At the elbow of a painting robot, a deep cast cover closes the motor room, which holds purge air at up to 0.04 MPa in a booth full of solvent vapour. With the elbow axis as origin, the joint's outline runs tangent round three circles: radius 78 at (0, 0), 50 at (50, 158) and 42 at (-34, 164) mm. Six M5 screws pass through tunnels open to the booth, at (47.4, -47.4), (-51.3, -43.1), (78, 84), (74, 189), (-54, 187) and (-66, 84), in bosses inside the walls, about 17 mm across on the housing and wider on the cover; the walls are 5.5 mm wide on the cover and 6.7 on the housing, and the plant builds 400 robots a year.

There are two leaks to stop: along the wall, and round each screw, because its tunnel is open to the booth while the room round its boss is under pressure.

For the wall I use a band from 0.5 to 8 mm inside the outline, which covers both castings' walls. The screws lie 11 to 12 mm in, so their holes miss the band altogether. Each gets a disc of 9 mm radius that runs into the band and covers the housing's boss. Its 5.5 mm hole then has 6.25 mm of rubber all round.

Band and discs are one piece, so no loose washer can be forgotten when the cover goes back on. It is cut from 1 mm fluororubber sheet and is squeezed to 0.8 mm. Fluororubber stands hydrocarbon solvents such as xylene, but the ketones and esters in many paints and thinners swell it. Only its edges are open to them here, so I have a new gasket fitted each time the cover comes off.

The model, in CadQuery:

```python
"""Elbow cover gasket."""

import math
import cadquery as cq

GASKET = 1
CLEAR = {2.5: 2.9, 3: 3.4, 4: 4.5, 5: 5.5, 6: 6.6, 8: 9, 10: 11, 16: 18}
EAR = 7.5
O = (0, 0)


def polar(radius, angle, about=O):
    return about[0] + radius * math.cos(math.radians(angle)), about[1] + radius * math.sin(math.radians(angle))


def corners(shape, inset=0):
    """An outline is a list of circles (u, v, radius), anticlockwise, joined by their tangents.
    This gives each arc as (start, middle, end), set in by inset."""
    angles = [math.degrees(math.atan2(b[1] - a[1], b[0] - a[0]) - math.acos((a[2] - b[2]) / math.dist(a[:2], b[:2]))) for a, b in zip(shape, shape[1:] + shape[:1])]
    arcs = []
    for (u, v, r), before, after in zip(shape, angles[-1:] + angles, angles):
        sweep = (after - before) % 360
        arcs.append([polar(r - inset, before + sweep * share, (u, v)) for share in (0, 0.5, 1)])
    return arcs


def outline(shape, inset=0):
    (start, middle, end), *others = corners(shape, inset)
    wire = cq.Workplane("XY").moveTo(*start).threePointArc(middle, end)
    for start, middle, end in others:
        wire = wire.lineTo(*start).threePointArc(middle, end)
    return wire.close()


ELBOW_SIDE = [(0, 0, 78), (50, 158, 50), (-34, 164, 42)]
ELBOW_SCREWS = [polar(67, -45), polar(67, -140), (78, 84), (74, 189), (-54, 187), (-66, 84)]
shape = ELBOW_SIDE
screws = ELBOW_SCREWS
m = 5
width = 8
inset = 0.5
ear = EAR + 1.5

ears = cq.Workplane("XY").pushPoints(screws).circle(ear).extrude(GASKET)
holes = cq.Workplane("XY").pushPoints(screws).circle(CLEAR[m] / 2).extrude(GASKET)

seal = (
    outline(shape, inset).extrude(GASKET)
    .cut(outline(shape, width).extrude(GASKET))
    .union(ears)
    .cut(holes)
)

result = seal
```
